The back section of a reclining therapy table has two long side members. This is the right one.

Positions are measured from the hinge axis toward the head:
- Hinge: a round steel boss, 25.8 mm in diameter, passes across the member.
- Padded board on the front face: M6 nuts in the board at 65, 435 and 715 mm, reachable only from behind.
- Rear cover: screw holes for M4 at 205, 475 and 740 mm.
- A 22 mm round bar slides into the head end and rests against the rear. It has M8 threads at 770 and 795 mm and needs about 2 mm of adjustment.
- A cross beam, 60 mm wide and centred at 265 mm, takes the recline drive.

Load: half of a 135 kg person sitting 850 mm from the hinge, 662 N. The member may run up to 950 mm from the hinge. Annual need: 150.

Beyond the cross beam the rail is a cantilever. From the beam's edge to the seated person is 555 mm, so the moment is 662 N × 0.555 m = 367 N m. Rectangular tube, 60 × 40 mm with a 4 mm wall and its 60 mm side in the direction of load, has a section modulus of 10,700 mm³, its rounded corners allowed for. That gives 34 MPa, so S235 will do. The tube also gives the round bar a socket, 32 × 52 mm inside.

It is sawn to 945 mm, starting 30 mm below the hinge, then drilled and tapped. A 26 mm hole through both sides takes the hinge boss, which is welded in. For the pad, the front wall has 6.6 mm holes, and the rear wall has 11.5 mm holes opposite, through which the screw heads pass. The cover's M4 threads are cut straight into the rear wall. Two 12 mm holes there give the M8 screws their adjustment. The screws' 13 mm heads can't bear on the rim of so wide a hole, so each needs a heavy washer, 23 mm across and 4 mm thick.

The model, in CadQuery:

```python
"""Back rail. x runs toward the head, with the hinge axis at x = 585; y runs toward the front face, from the rail's middle."""

import cadquery as cq

WALL = 4  # of the frame tubes
BOSS_D = 26
FRAME_W, FRAME_H = 40, 60
HINGE = (585, 82)
BACK_U = (555, 1500)
PAD_SCREWS_U = (650, 1020, 1300)
STANDOFF_SCREWS_U = (1355, 1380)
STANDOFF_HOLE = 12
SHELL_SCREWS_U = (790, 1060, 1325)


def box_tube(w, h, start, end, wall=WALL):
    """Rectangular tube along x, w wide along y and h high."""
    plane = cq.Workplane("YZ", origin=(start, 0, 0))
    outer = plane.rect(w, h).extrude(end - start).edges("|X").fillet(wall + 2)
    inner = plane.rect(w - 2 * wall, h - 2 * wall).extrude(end - start).edges("|X").fillet(2)
    return outer.cut(inner)


top = cq.Workplane("XY", origin=(0, 0, FRAME_W / 2))
back = cq.Workplane("XZ", origin=(0, -FRAME_H / 2, 0))
front = cq.Workplane("XZ", origin=(0, FRAME_H / 2, 0))

result = (
    box_tube(FRAME_H, FRAME_W, *BACK_U)
    .copyWorkplane(top)
    .pushPoints([(HINGE[0], 0)])
    .hole(BOSS_D)
    .copyWorkplane(back)
    .pushPoints([(u, 0) for u in SHELL_SCREWS_U])
    .hole(4, WALL)  # back cover, M4
    .copyWorkplane(front)
    .pushPoints([(u, 0) for u in PAD_SCREWS_U])
    .circle(6.6 / 2)
    .cutBlind(WALL)
    .copyWorkplane(back)
    .pushPoints([(u, 0) for u in PAD_SCREWS_U])
    .hole(11.5, WALL)  # the pad screws' heads pass here
    .copyWorkplane(back)
    .pushPoints([(u, 0) for u in STANDOFF_SCREWS_U])
    .hole(STANDOFF_HOLE, WALL)
)
```
